- Carries the hose and cable connections of a robot sanding head beside the wrist. Origin: motor axis; sizes in mm.
- Clamped between a 100 flange below and a 61.5 housing above. Shared features: 40 pilot at the origin; four M4 screws on a 52 circle at ±35° and ±145°; 3 pin at (-27, 0).
- Two M8 wrist screws pass through at (34.6, ±20). The other four, with 13 heads, rest on the flange at (0, ±40) and (-34.6, ±20); keep clear.
- Hose spigot: 25 across at (96, 0), with four 2.2 screws at (96 ±8, ±18).
- Connector: 17 barrel at (86.5, 38), four M3 screws ±9.9 from its centre.
- A snagged hose pulls with 50 N, either way along the axis.
- Stay within 130 of the axis. 200 a year.

A flat plate does this job, because every neighbour meets it square. I mill it from 6061-T6: holes first, then the outline, screwed down through those holes.

The thickness is 5 mm. The hose pull acts 61 mm from the section through the two M8 holes, where at least 35 mm of width remains. That gives 6 x 50 x 61 / (35 x 5²) = 21 MPa, and 5 mm also holds the connector's M3 threads, so no nuts are needed.

The back follows the housing's round, which clears the four outer screw heads by 2.7 mm. From there the arm runs out 55 mm wide. Only the connector's side widens, at 45 degrees, to Y 53.5. The tip is an arc of 115 mm radius, leaving 6 mm of metal outside the spigot's hole. The wrist-screw holes are 10 mm, so pilot and pin alone decide the position.

The model, in CadQuery:

```python
"""Extension plate."""

import math
import cadquery as cq

LEAD_IN = 0.5
PRINT_PLAY = 0.3
CLEARANCE = {2: 2.2, 2.2: 2.5, 3: 3.4, 4: 4.5, 5: 5.3, 8: 9}
FLANGE_D = 100
RIM_CHAMFER = 0.7
WRIST_PCD = 80
WRIST_ANGLES = [30 + 60 * k for k in range(6)]
PILOT_D = 40
BASE_PCD, BASE_ANGLES = 52, (35, 145, 215, 325)
BASE_SCREW = (4, 20)
CLOCK_HOLE_D = 3.1
CLOCK_X = -27
PLATE_T, ARM_W, TIP_R, CORNER_R, ROOT_R = 5, 55, 115, 5, 4
WING_X, WING_Y, WING_R = 30, 53.5, 10  # the connector's side widens at 45 degrees
WRIST_ACCESS_D, CHAMFER_FROM_X = 10, 16
HOSE_X = 96
CONNECTOR_AT, CONNECTOR_PITCH = (86.5, 38), 19.8  # M17 flange receptacle
BARREL_D = 61.5
FOOT_SCREW = (2.2, 13)
FOOT_SCREW_AT = (8, 18)
SPIGOT_D = 25
CONNECTOR_D = 17
CONNECTOR_SCREW = (3, 8)


def polar(radius, angle):
    return radius * math.cos(math.radians(angle)), radius * math.sin(math.radians(angle))


def circle_of(diameter, angles):
    return [polar(diameter / 2, angle) for angle in angles]


def four(x, y, about=(0, 0)):
    """A point and its mirror images, in order round the middle."""
    return list(dict.fromkeys((about[0] + i * x, about[1] + j * y) for i, j in ((1, 1), (-1, 1), (-1, -1), (1, -1))))


def plain_plate():
    side = ARM_W / 2
    root_x, near_x, far_x = (math.sqrt(r * r - y * y) for r, y in ((BARREL_D / 2, side), (TIP_R, side), (TIP_R, WING_Y)))
    wing_end = WING_X + WING_Y - side
    plate = (
        cq.Workplane("XY")
        .moveTo(root_x, side)
        .threePointArc((-BARREL_D / 2, 0), (root_x, -side))
        .lineTo(near_x, -side)
        .threePointArc((TIP_R, 0), (far_x, WING_Y))
        .lineTo(wing_end, WING_Y)
        .lineTo(WING_X, side)
        .close()
        .extrude(PLATE_T)
    )
    for places, radius in (((root_x,), ROOT_R), ((near_x, far_x), CORNER_R), ((WING_X, wing_end), WING_R)):
        plate = (
            plate.edges("|Z")
            .filter(lambda e: any(abs(e.Center().x - x) < 0.01 for x in places))
            .fillet(radius)
        )
    return plate


WRIST_HOLES = circle_of(WRIST_PCD, WRIST_ANGLES)
BASE_HOLES = circle_of(BASE_PCD, BASE_ANGLES)
CONNECTOR_HOLES = four(CONNECTOR_PITCH / 2, CONNECTOR_PITCH / 2, CONNECTOR_AT)
FOOT_HOLES = four(*FOOT_SCREW_AT, (HOSE_X, 0))
HOSE_HOLE_D = SPIGOT_D + PRINT_PLAY
CONNECTOR_HOLE_D = CONNECTOR_D + 0.2

# under the housing the edge stays square, and the chamfer runs out
square_end = plain_plate().intersect(
    cq.Workplane("XY")
    .box(FLANGE_D, FLANGE_D, PLATE_T, centered=(True, True, False))
    .translate((CHAMFER_FROM_X - FLANGE_D / 2, 0, 0))
)
part = plain_plate().faces(">Z").edges().chamfer(RIM_CHAMFER).union(square_end)
run_out = RIM_CHAMFER + 1
for side in (1, -1):
    apex = cq.Vector(CHAMFER_FROM_X, side * (ARM_W / 2 + 1), PLATE_T - run_out)
    part = part.cut(cq.Workplane(obj=cq.Solid.makeCone(0, run_out, run_out, apex)))

part = (
    part.copyWorkplane(cq.Workplane("XY", origin=(0, 0, PLATE_T)))
    .pushPoints([(0, 0)])
    .hole(PILOT_D)
    .pushPoints([WRIST_HOLES[0], WRIST_HOLES[-1]])
    .hole(WRIST_ACCESS_D)
    .pushPoints(BASE_HOLES)
    .hole(CLEARANCE[BASE_SCREW[0]])
    .pushPoints([(CLOCK_X, 0)])
    .hole(CLOCK_HOLE_D)
    .pushPoints([(HOSE_X, 0)])
    .hole(HOSE_HOLE_D)
    .pushPoints(FOOT_HOLES)
    .hole(CLEARANCE[FOOT_SCREW[0]])
    .pushPoints([CONNECTOR_AT])
    .hole(CONNECTOR_HOLE_D)
    .pushPoints(CONNECTOR_HOLES)
    .hole(CONNECTOR_SCREW[0])
)
lead_in = cq.Workplane(obj=cq.Solid.makeCone(PILOT_D / 2 + LEAD_IN, PILOT_D / 2, LEAD_IN))

result = part.cut(lead_in)
```
